A small motor's stator is built from a star of twelve teeth, which receives its coils from outside. Your sheet belongs to the ring that then goes over the star, closes the magnetic path and seats the stator in its housing.

All sizes are about the motor's axis:
- Teeth: 3.6 mm wide, 30° apart, ends on a 50.64 mm circle. They must sit tight, without an air gap.
- Coil bobbins: flat outer faces 24.76 mm from the axis, 12.2 mm wide, square to each tooth.
- Housing: aluminium, bore 55 mm. The ring must stay tight when warm and pass the motor's peak of 1.8 N m.
- The star's sheets are 0.35 mm thick, and each has one of yours around it.

The field alternates at 200 Hz at rated speed. The ring is handled as one piece before fitting. Each motor takes 96 sheets, so 960,000 a year.

At 960,000 sheets a year only a progressive die makes sense. M270-35A in 0.35 mm keeps the losses low at 200 Hz and matches the star sheet for sheet.

The outside is 55.08 mm, 0.08 over the bore, for a shrink fit in the warmed housing. Inside, twelve notches 3.62 mm wide take the tooth ends. Their floors lie on a 50.6 mm circle, 0.04 under the star, so the joint closes metal to metal.

On both sides of each notch the inside is flat, 24.8 mm from the axis, which just clears the flat bobbins and wastes no iron. A tooth's flux divides to both sides, so the ring needs little more than half the tooth's width. It has 2.0 mm at its thinnest between teeth.

Four round notches in the rim take the weld seams that make the stack one piece. They lie behind teeth, where the flux along the ring is lowest, and keep the weld below the fitted surface.

CAD program (CadQuery, mm):

```python
"""Yoke lamination."""

from math import acos, asin, cos, radians, sin, tan
import cadquery as cq

TEETH = 12
SHEET_T = 0.35
STATOR_D = 55
SHRINK_FIT = 0.08
TOOTH_W = 3.6
SLOT_FLOOR = 24.8
SLOT_CORNER_R = 4
STAR_D = 50.6
TOOTH_PLAY = 0.02
WELD_NOTCH_D, WELD_NOTCHES, PUNCH_R = 1.6, 4, 0.3
TOOTH_STEP = 360 / TEETH


def turned(point, angle):
    """A point (x, y, ...) turned about the axis."""
    x, y, *rest = point
    a = radians(angle)
    return (x * cos(a) - y * sin(a), x * sin(a) + y * cos(a), *rest)


def polar(radius, angle):
    return turned((radius, 0), angle)


def outline(corners):
    """A closed outline from corners (x, y, radius)."""
    points = [cq.Vector(x, y) for x, y, _ in corners]
    ends = []
    for i, (_, _, radius) in enumerate(corners):
        here = points[i]
        back = (points[i - 1] - here).normalized()
        on = (points[(i + 1) % len(points)] - here).normalized()
        half = acos(back.dot(on)) / 2
        reach, crown = radius / tan(half), radius / sin(half) - radius
        ends.append((here + back * reach, here + (back + on).normalized() * crown, here + on * reach))
    last = ends[-1][2]
    wire = cq.Workplane("XY").moveTo(last.x, last.y)
    for start, middle, end in ends:
        wire = wire.lineTo(start.x, start.y).threePointArc(middle, end)
    return wire.close()


def rise(height, angle):
    return height * tan(radians(angle))


def yoke_corners():
    """The yoke's inside: a flat behind each coil, with a round-floored notch for the tooth."""
    half, seat = (TOOTH_W + TOOTH_PLAY) / 2, STAR_D / 2
    lean = asin((half - PUNCH_R) / seat)
    apex = seat / cos(lean)
    flank = [(apex - half * tan(lean), half, 0.05), (SLOT_FLOOR, half, PUNCH_R)]
    tooth = [*((x, -y, r) for x, y, r in reversed(flank)), (apex, 0, seat), *flank, (SLOT_FLOOR, rise(SLOT_FLOOR, TOOTH_STEP / 2), SLOT_CORNER_R)]
    return [turned(corner, k * TOOTH_STEP) for k in range(TEETH) for corner in tooth]


WELD_SEAMS = [polar(STATOR_D / 2, 360 * k / WELD_NOTCHES + TOOTH_STEP) for k in range(WELD_NOTCHES)]

inside = outline(yoke_corners()).extrude(SHEET_T)
notches = cq.Workplane("XY").pushPoints(WELD_SEAMS).circle(WELD_NOTCH_D / 2).extrude(SHEET_T)

result = (
    cq.Workplane("XY")
    .circle((STATOR_D + SHRINK_FIT) / 2)
    .extrude(SHEET_T)
    .cut(inside)
    .cut(notches)
)
```
